The battery door of a rack UPS swings through 90° on an upright pin. The pin passes through two fixed lugs and, between them, two eyes of the door.

Measured down from the top of the upper lug, they lie as follows:
- upper lug: 0 to 2 mm
- upper eye: 2.4 to 3.6 mm
- lower eye: 91.2 to 92.4 mm
- lower lug: 92.8 to 94.8 mm

All four bores are 3.2 mm. The case's front panel stands 5 mm behind the axis. The pin goes in from above, must not work its way out, and should be removable with hand tools.

Door and display weigh about 0.5 kg, with their centre of mass up to 130 mm from the axis. The door is opened only to change batteries, in a dry room at up to 40 °C. We build 4,000 units a year.

Four bores of 3.2 mm in line call for a 3 mm pin: 0.2 mm of play lets it drop through them all, and tilts the door by at most 0.4 mm over the 88.8 mm between its eyes.

The load is small. The door pulls sideways at each eye with 0.5 × 9.81 × 130 / 88.8 = 7.2 N. From the middle of an eye to the middle of its lug is 2 mm, so the pin sees 7.2 × 2 / 2.65 mm³ = 5 MPa. Soft C10C steel is ample, and it heads well.

A head 5 mm in diameter and 2 mm high rests on the upper lug, 2.5 mm clear of the panel. Below the lower lug a groove, 2.3 mm in diameter and 0.65 mm wide, takes an E-clip that comes off with a screwdriver. The groove starts 95.4 mm under the head, 0.6 mm past the lug, so the clip never binds. A small chamfer on the tip finds the bores.

The pin is headed from 3 mm wire, which wastes almost nothing; only the groove needs a lathe. It is then blackened.

The part in FreeCAD (millimetres):

```python
"""Hinge pin."""

import FreeCAD as App
import Part
from FreeCAD import Vector

SEAM = 0.2
HINGE_PIN = 3
HOOD_H = 90
BRACKET_T = 2
END_PLAY = 0.4
LUG_RISE = HOOD_H / 2 + END_PLAY + BRACKET_T
PIN_GRIP, PIN_GROOVE = 2 * LUG_RISE + END_PLAY + SEAM, (2.3, 0.65)  # DIN 6799 clip
PIN_HEAD = [(0, 2), (2, 2), (2.5, 1.5), (2.5, 0)]
PIN_SHANK = [
    (HINGE_PIN / 2, 0),
    (HINGE_PIN / 2, -PIN_GRIP),
    (PIN_GROOVE[0] / 2, -PIN_GRIP),
    (PIN_GROOVE[0] / 2, -PIN_GRIP - PIN_GROOVE[1]),
    (HINGE_PIN / 2, -PIN_GRIP - PIN_GROOVE[1]),
    (HINGE_PIN / 2, -PIN_GRIP - 2),
    (HINGE_PIN / 2 - 0.3, -PIN_GRIP - 2.5),
    (0, -PIN_GRIP - 2.5),
]


def outline(points):
    corners = [Vector(x, 0, z) for x, z in points]
    return Part.Face(Part.makePolygon(corners + corners[:1]))


pin = outline(PIN_HEAD + PIN_SHANK).revolve(Vector(0, 0, 0), Vector(0, 0, 1), 360)

result = pin
Part.show(result)
```
